- Mounts one finger or thumb of a robot hand, with its servo, in the palm.
- Datum: the root knuckle's axis, at the middle of the finger's width.
- Servo: flat face 9.5 mm to one side; two M2.5 threads, 26.5 and 37.5 mm behind the axis and 4 mm either side of the centreline. Its 5 mm shaft passes through to turn the finger.
- Finger: 10 mm wide, so its near face is at 5 mm; it bends by 90°.
- Two 0.8 mm steel cords start here, on a fixed round 12 mm across, and make the next knuckle bend as far as the first. Each ends in a swaged ball and pulls up to 125 N.
- Palm: a flat face 8 mm from the axis. M3 screws sit 21 and 43 mm behind it for fingers, 32 and 43 mm for thumbs.
- Spilt wine; 200 a year.

Between servo and finger there are only 4.5 mm, and both a support and a cord drum must fit there. So the frame has a thin nose and a thick tail, milled in one piece from 6061 flat bar.

The nose is 2 mm thick, and the drum on it 2.2 mm high, which leaves 0.3 mm to the finger. Because the drum is part of the frame it cannot slip, and its 5 mm bore supports the servo's shaft. Two 1.8 mm holes hold the cords' balls.

From 16 mm behind the axis the frame is 7 mm thick. The M3 screws run through its full 16 mm depth, with 1.8 mm of metal on each side of the hole. It has three such holes, so one frame fits fingers and thumbs. The servo's 0.8 N m loads the finger's screws, 22 mm apart, with only 36 N, and the thumb's with 73 N.

The part in FreeCAD (millimetres):

```python
"""Digit frame. Stands beside a digit and carries its actuator. The first drum stands fast on its nose, and bears the actuator's shaft."""

import math
import FreeCAD as App
import Part
from FreeCAD import Vector

CLEAR = {2: 2.4, 2.5: 2.9, 3: 3.4, 4: 4.5, 5: 5.5}
DRUM_R = 6
DRUM_W = 2.2
ANCHOR_D = 1.8
ANCHOR_R = 5.3
ANCHORS_BEHIND = (205, 245)
FRAME_BACK, FRAME_THICK, FRAME_NOSE_T, FRAME_FOOT, FRAME_STEP, FRAME_TAIL = -9.5, 7, 2, 8, -16, -48  # a digit's frame
FRAME_SCREWS, ACTUATOR_SCREWS = {"finger": (-21, -43), "thumb": (-32, -43)}, [(-26.5, -4), (-37.5, 4)]
ACTUATOR_SHAFT = 5
Y = Vector(0, 1, 0)
Z = Vector(0, 0, 1)
FAR = 500


def polar(r, angle):
    return r * math.cos(math.radians(angle)), r * math.sin(math.radians(angle))


def rod(at, way, d, length):
    return Part.makeCylinder(d / 2, length, Vector(*at), way)


def block(x0, x1, y0, y1, z0, z1):
    return Part.makeBox(abs(x1 - x0), abs(y1 - y0), abs(z1 - z0), Vector(min(x0, x1), min(y0, y1), min(z0, z1)))


def lifted(spots, z):
    return [(x, y, z) for x, y in spots]


def drill(piece, spots, d, depth=FAR, way=Vector(0, 0, -1)):
    """Plain holes in the piece; none is tapped."""
    for p in spots:
        piece = piece.cut(rod(p, way, d, depth))
    return piece


def anchors(x, angles):
    return [(x + u, v) for u, v in (polar(ANCHOR_R, angle) for angle in angles)]


FRAME_MID = FRAME_BACK + FRAME_THICK / 2

top, nose = FRAME_BACK + FRAME_THICK, FRAME_BACK + FRAME_NOSE_T
sides = Part.makePolygon([
    Vector(0, FRAME_FOOT, FRAME_BACK),
    Vector(FRAME_TAIL, FRAME_FOOT, FRAME_BACK),
    Vector(FRAME_TAIL, -FRAME_FOOT, FRAME_BACK),
    Vector(0, -FRAME_FOOT, FRAME_BACK),
])
front = Part.Arc(
    Vector(0, -FRAME_FOOT, FRAME_BACK),
    Vector(FRAME_FOOT, 0, FRAME_BACK),
    Vector(0, FRAME_FOOT, FRAME_BACK),
).toShape()
outline = Part.Wire(sides.Edges + [front])
frame = Part.Face(outline).extrude(Vector(0, 0, FRAME_THICK))
corners = [
    e for e in frame.Edges
    if abs(e.CenterOfMass.x - FRAME_TAIL) < 1e-4 and abs(e.CenterOfMass.z - FRAME_MID) < 1e-4
]
frame = frame.makeFillet(2, corners)
frame = frame.cut(block(FRAME_STEP, FAR, -FAR, FAR, nose, FAR))
frame = frame.fuse(rod((0, 0, nose), Z, 2 * DRUM_R, DRUM_W)).removeSplitter()
frame = drill(frame, [(0, 0, top)], ACTUATOR_SHAFT)
frame = drill(frame, lifted(anchors(0, ANCHORS_BEHIND), top), ANCHOR_D)
frame = drill(frame, lifted(ACTUATOR_SCREWS, top), CLEAR[2.5])
frame = drill(frame, [(x, FRAME_FOOT, FRAME_MID) for x in set(sum(FRAME_SCREWS.values(), ()))], CLEAR[3], way=-Y)

result = frame.removeSplitter()
Part.show(result)
```
